- Green lens for the signal lamp at the end of a drone's arm; it also keeps the lamp's board in place.
- Datum: the arm tube's end face, x outward.
- Lamp base: a flange 41.2 mm across up to x 2.4, then a 37 mm seat up to x 7, with a 2 mm O-ring on it at x 4.
- LED board: 34 mm across, front face at x 10.6, LEDs round a centre hole.
- An M3 thread on the axis starts at x 9. Its screw has a nylon washer under the head, 7 mm across and 0.5 mm thick.
- Room: a motor hangs 25 mm above the axis over the first 6 mm.
- Sun, rain, crop spray and knocks in handling.
- Quantity: 8,000 a year.

Light, knocks and a screw under tension all act on one piece, so I mould it in green polycarbonate, which is tough as well as clear. Its weak spots are sun, which yellows a plain grade, and the solvents in some crop sprays, which can crack it where it's stressed. So the grade must be UV-stabilised, and lenses screwed down on their bases must stay free of cracks when wetted with the sprays in use. That test is still open; if they crack, the lens needs a transparent nylon instead.

The skirt starts at x 0.3 and slips over the flange. Behind it a recess leaves the 2 mm O-ring about 1.6 mm, a squeeze of roughly a fifth, which seals round the seat without depending on the screw's torque.

A hollow post runs down the middle from the crown to x 10.6. The M3 screw passes through it, so its pull goes straight into the board and the base's boss. The dome isn't bent, and the board needs no screws of its own. The nylon washer closes the screw's hole to rain, and that seal does need the screw tight.

The dome is 46 mm across, ends at x 28, and is 2.8 mm thick at the crown. Ten ribs stand 0.8 mm proud and bring it to 47.6 mm, which leaves 1.2 mm under the motor. Everything draws along the axis.

CAD program (build123d, mm):

```python
"""Lamp lens. Here x runs from the motor's axis: the arm tube's end face, the brief's datum, is at x = 46."""

import math
from functools import cache
from build123d import *

MOUNT_TO = 46
BOARD_T = 1.6
LENS_D = 46
LENS_FROM = MOUNT_TO + 0.3
LENS_TO = 74
LAMP_SEAT = 37
LAMP_BOARD_X = 55
LENS_RIBS, LENS_RIB = 10, (2.4, 0.8)  # width and height


def lean(height, draft):
    return abs(height) * math.tan(math.radians(draft))


def inset(points, by):
    """An anticlockwise polygon with its sides moved inward."""
    out = []
    for a, b, c in zip(points[-1:] + points, points, points[1:] + points[:1]):
        n, m = (Vector(p[1] - q[1], q[0] - p[0]).normalized() for p, q in ((a, b), (b, c)))
        out.append(tuple(Vector(b) + (n + m) * (by / (1 + n.dot(m))))[:2])
    return out


def prism(points, z0, z1, draft=0, r=0):
    """An anticlockwise polygon at z0, with corners of radius r, that narrows toward z1."""
    ends, rings = [], []
    for z, by in ((z0, 0), (z1, lean(z1 - z0, draft))):
        rings.append([(*p, z) for p in inset(points, by)])
        face = Face(Wire.make_polygon(rings[-1]))
        ends.append(face.fillet_2d(r - by, face.vertices()) if r else face)
    if not draft:
        return Solid.extrude(ends[0], (0, 0, z1 - z0))
    if r:
        return Solid.make_loft([end.outer_wire() for end in ends], ruled=True)
    low, high = rings
    return Solid(Shell(ends + [Face(Wire.make_polygon([low[k - 1], low[k], high[k], high[k - 1]])) for k in range(len(low))])).fix()


def block(x0, x1, y0, y1, z0, z1, draft=0, r=0):
    (x0, x1), (y0, y1) = sorted((x0, x1)), sorted((y0, y1))
    return prism([(x0, y0), (x1, y0), (x1, y1), (x0, y1)], z0, z1, draft, r)


@cache
def make_lamp_lens():
    """A ribbed dome; its post holds the board down."""
    r, foot, (width, high) = LENS_D / 2, LAMP_BOARD_X + BOARD_T, LENS_RIB
    with BuildSketch() as crest:
        with BuildLine():
            Polyline((LENS_TO - 1, 8), (LENS_TO + high, 8.4))
            RadiusArc((LENS_TO + high, 8.4), (60, r - 0.4 + high), -16.5)
            Polyline((60, r - 0.4 + high), (LENS_FROM, r + high), (LENS_FROM, r - 1), (60, r - 1.4))
            RadiusArc((60, r - 1.4), (LENS_TO - 1, 8), 15)
        make_face()
    grip = (Rot(-10, 0, 0) * Solid.revolve(crest.face(), 20, Axis.X) & Rot(0, 90, 0) * block(-width / 2, width / 2, 0, 2 * r, LENS_FROM - 1, LENS_TO + 2, 1)).solid()
    with BuildPart() as lens:
        with BuildSketch():
            with BuildLine():
                Polyline((60, r - 0.4), (LENS_FROM, r), (LENS_FROM, 20.8), (MOUNT_TO + 2.4, 20.7), (MOUNT_TO + 2.9, 20.1), (MOUNT_TO + 5.6, 20.05), (MOUNT_TO + 5.6, LAMP_SEAT / 2 + 0.2), (60, 18.5))
                RadiusArc((60, 18.5), (LENS_TO - 2.8, 7), 12.5)
                Polyline((LENS_TO - 2.8, 7), (LENS_TO - 2.8, 3.9), (foot, 3.5), (foot, 1.9), (LENS_TO, 1.7), (LENS_TO, 8))
                RadiusArc((LENS_TO, 8), (60, r - 0.4), -16)
            make_face()
        revolve(axis=Axis.X)
        add([Rot(360 * (k + 0.5) / LENS_RIBS, 0, 0) * grip for k in range(LENS_RIBS)])
    return lens.part


result = make_lamp_lens()
```
